This part starts a robot's middle finger: it turns on the knuckle axis and carries the finger's two side plates. One is made a year.

Datum is the axis, at mid-width; the finger points up. A wire wheel, 18.4 mm across and 3.2 mm wide, sits at mid-width. Its 5.48 mm hub runs between two bearings whose inner faces are 12 mm apart, flush with the walls that hold them, and must centre your part. These walls end 8 mm above the axis. A 1.5 mm spring pin, 4.3 mm in front of the axis, takes the torque, at most 0.70 N·m. An M1.6 set screw must reach the shaft through the hub, 3.6 mm left of centre, from below and behind at 150° from the finger's direction.

The side plates' inner faces are 12 mm apart. Each is held 14.5 mm above the axis by a 2.5 mm dowel at centre and M2 screws 4 mm either side. A web between them, 36.5 mm above the axis, has ears that lie on both plates' back edges. Wire balls are lifted off the wheel's top, so keep the space above it free to 11.2 mm.

The wheel fills the middle, so the part can reach the axis only beside it. I make it a 4 mm thick plate on the wheel's left, 0.4 mm clear of the wall there, which widens into a 12 × 12 × 6 mm head above the wheel. The head starts 11.5 mm up, so a ball can be lifted from its notch and drawn out to the front or back beneath it.

The plate's lower end is a 6 mm radius round a reamed 5.5 mm bore. Across bore and pin hole, the weakest place, the section modulus is about 51 mm³, and 0.70 N·m gives 14 MPa. Aluminium 6061-T6 is ample, and a single piece is milled from bar.

The dowel hole runs straight through the head, reamed to 2.48 mm for a press fit. One pin then lines up the feet of both side plates, but each could still turn about it by the play of its screws. The web's ears prevent that, so pin and web together line up the bearings. The M2 threads also run right through and serve the screws from both sides.

The model, in OpenSCAD:

```openscad
// Middle root.

$fn = 96;

LEAD_IN = 0.3;
GAP = 6;
PULLEY_W = 3.2;
SPIGOT_D = 5.5;
SET_D = 1.6;
BASE_SET_ANGLE = 150;
PIN_D = 1.5;
PIN_R = 4.3;
PIN_ANGLE = -90;
LINK_T = 4;
HUB_R = 6;
LINK_X1 = -PULLEY_W / 2;
LINK_X0 = LINK_X1 - LINK_T;
LINK_X = LINK_X1 - LINK_T / 2;
MIDDLE_END = 11.5;
ROOT_EDGE = 3;  // a side plate's foot has a dowel between two screws
ROOT_PITCH = 4;
ROOT_DOWEL_PRESS = 2.48;
SCREW_D = 2;
eps = 0.01;

// A place in a face at x that looks along +x, by its [y, z].
module on_x(x, spot = [0, 0])
    translate([x, spot[0], spot[1]]) rotate([0, 90, 0]) children();

// A hole down from z = 0.
module hole(d, depth)
    translate([0, 0, -depth - eps]) cylinder(d = d, h = depth + 2 * eps);

// A hole down from z = 0, with a 45 degree lead-in.
module reamed(d, depth)
    rotate_extrude()
        polygon([
            [0, -depth - eps],
            [d / 2, -depth - eps],
            [d / 2, -LEAD_IN],
            [d / 2 + LEAD_IN + eps, eps],
            [0, eps]
        ]);

// [y, z] at that angle from +z toward the back.
function polar(r, angle) = [r * sin(angle), r * cos(angle)];

// The place for a hole toward the x axis, in a round face.
module radial(x, r, angle)
    translate([x, 0, 0]) rotate([-angle, 0, 0]) translate([0, 0, r]) children();

// A driven link's bore for the pulley's hub and hole for its pin, in the face at x, and the thread of the set screw.
module hub_holes(x, thickness, r = HUB_R, set_angle = BASE_SET_ANGLE) {
    on_x(x) reamed(SPIGOT_D, thickness);
    on_x(x, polar(PIN_R, PIN_ANGLE)) hole(PIN_D, thickness);
    radial(LINK_X, r, set_angle) hole(SET_D, r);
}

// The dowel and the two screws in a side plate's foot, across it.
module root_holes() {
    z = MIDDLE_END + ROOT_EDGE;
    on_x(GAP, [0, z]) reamed(ROOT_DOWEL_PRESS, 2 * GAP);
    for (k = [-1, 1])
        on_x(GAP, [k * ROOT_PITCH, z]) hole(SCREW_D, 2 * GAP);
}

difference() {
    union() {
        translate([LINK_X0, 0, 0]) rotate([90, 0, 90])
            linear_extrude(LINK_T) {
                circle(HUB_R);
                translate([-HUB_R, 0]) square([2 * HUB_R, MIDDLE_END + eps]);
            }
        translate([-GAP, -HUB_R, MIDDLE_END])
            cube([2 * GAP, 2 * HUB_R, 2 * ROOT_EDGE]);
    }
    hub_holes(LINK_X1, LINK_T);
    root_holes();
}
```
